We need 2,000 side plates a year for a small indoor robot, one for each side, to hang a gear motor from a 3 mm deck; measure x forward and z up from the wheel axle. The motor's 20 mm round face lies against the plate's inside, with a 7 mm boss, 2.5 high, on the axle and M2.5 threads at x = ±7.5, and the wheel's hub begins 5 mm out from that face; the motor must drop out downward while the frame stays whole. The deck's underside is at z = 12, its straight edge runs from x = -34 to 136.5, and its tabs are 16 long at x = 0 and 17 long at x = 91, while a cross plate's tab, 3 x 6, enters at x = -12, z = -11 to -5, and the wheel pushes up with 50 N, 13.5 mm out from the motor's face.

The hub leaves 5 mm for plate and screw heads. A 3 mm plate with 1.4 mm button heads leaves 0.6 mm free. It is laser-cut acrylic, annealed before cementing, and one flat outline serves both sides.

A 7.4 mm slot, open below, lets the boss and shaft slide out. Its top is at z = 3.5, so the plate rests on the boss and the screws needn't carry the upward load.

The wheel's offset also tips the motor by 50 x 13.5 = 675 N mm. The plate therefore drops to z = -15 around the axle and backs the motor's face below its screws. With a lever of 9 mm, the two screws share about 75 N.

Ahead of this the plate is 18.5 mm deep, then tapers to the front. It stands 5.5 mm above the deck's underside, which leaves a 2.2 mm strip to close the tab slots. The slots for tabs are 0.3 mm larger than the tabs.

The model, in FreeCAD:

```python
"""Rail. Either side rail, about the axle; the deck's tab and ear lie on the lower edges of their slots.

x is forward, y is the brief's z, and z runs through the sheet. The constants give heights from the floor, which is 30 below the axle.
"""

import FreeCAD as App
import Part
from FreeCAD import Vector

SIDES = (-1, 1)  # rear, front
M2_5_CLEAR = 2.9
SHEET = 3
DECK_Z = 42  # underside
DECK_REAR = -34
DECK_NOSE = 166.5
NOSE_CUT = 30
EAR_X = 91
EAR_LENGTH = 17
CORNER_R = 0.5
TAB_LENGTH, SLOT_PLAY = 16, 0.3  # a tab behind each wheel
RAIL_TOP, RAIL_BOTTOM, RAIL_TAPER_X = 47.5, 29, 107
LOBE_BOTTOM, LOBE_R = 15, 13
BOSS_PLAY = 0.4  # each rail rests on its gearbox's bearing boss, in a slot that is open below
RIB_X, RIB_BOTTOM, RIB_TAB = -12, 19, 6  # the cross rib keeps the rails square where the motors hang on them
BOSS_D = 7
BOLT_PITCH = 15
BOLTS = [(s * BOLT_PITCH / 2, 0) for s in SIDES]
WHEEL_D = 60
AXLE_Z = WHEEL_D / 2
TOL = 1e-3


def upright_edges(shape):
    """The edges that run through the sheet."""
    return [e for e in shape.Edges if abs(e.CenterOfMass.z - SHEET / 2) < TOL]


front = DECK_NOSE - NOSE_CUT
corners = [(DECK_REAR, LOBE_BOTTOM), (-DECK_REAR, LOBE_BOTTOM), (-DECK_REAR, RAIL_BOTTOM), (RAIL_TAPER_X, RAIL_BOTTOM),
           (front, DECK_Z), (front, RAIL_TOP), (DECK_REAR, RAIL_TOP)]
side = Part.makePolygon([Vector(x, z - AXLE_Z, 0) for x, z in corners + corners[:1]])
rail = Part.Face(side).extrude(Vector(0, 0, SHEET))
rail = rail.makeFillet(LOBE_R, [e for e in upright_edges(rail) if e.CenterOfMass.y < LOBE_BOTTOM - AXLE_Z + TOL])
rail = rail.makeFillet(CORNER_R, [e for e in upright_edges(rail) if e.CenterOfMass.y > DECK_Z - AXLE_Z - TOL])

cuts = []
for x, length in ((0, TAB_LENGTH), (EAR_X, EAR_LENGTH)):
    length += SLOT_PLAY
    cuts.append(Part.makeBox(length, SHEET + SLOT_PLAY, SHEET, Vector(x - length / 2, DECK_Z - AXLE_Z, 0)))
cuts.append(Part.makeBox(SHEET + SLOT_PLAY, RIB_TAB + SLOT_PLAY, SHEET,
                         Vector(RIB_X - (SHEET + SLOT_PLAY) / 2, RIB_BOTTOM - SLOT_PLAY / 2 - AXLE_Z, 0)))
for x, y in BOLTS:
    cuts.append(Part.makeCylinder(M2_5_CLEAR / 2, SHEET, Vector(x, y, 0)))

slot_r = (BOSS_D + BOSS_PLAY) / 2
slot_top = BOSS_D / 2
left, right = Vector(-slot_r, slot_top - slot_r, 0), Vector(slot_r, slot_top - slot_r, 0)
low_left, low_right = Vector(-slot_r, -AXLE_Z, 0), Vector(slot_r, -AXLE_Z, 0)
slot = Part.Wire([
    Part.LineSegment(low_left, low_right).toShape(),
    Part.LineSegment(low_right, right).toShape(),
    Part.Arc(right, Vector(0, slot_top, 0), left).toShape(),
    Part.LineSegment(left, low_left).toShape(),
])
cuts.append(Part.Face(slot).extrude(Vector(0, 0, SHEET)))

for tool in cuts:
    rail = rail.cut(tool)
rail = rail.removeSplitter()
rail = rail.makeFillet(2 * CORNER_R, [e for e in upright_edges(rail)
                                      if e.CenterOfMass.y < LOBE_BOTTOM - AXLE_Z + TOL and abs(e.CenterOfMass.x) < BOSS_D])

result = rail
Part.show(result)
```
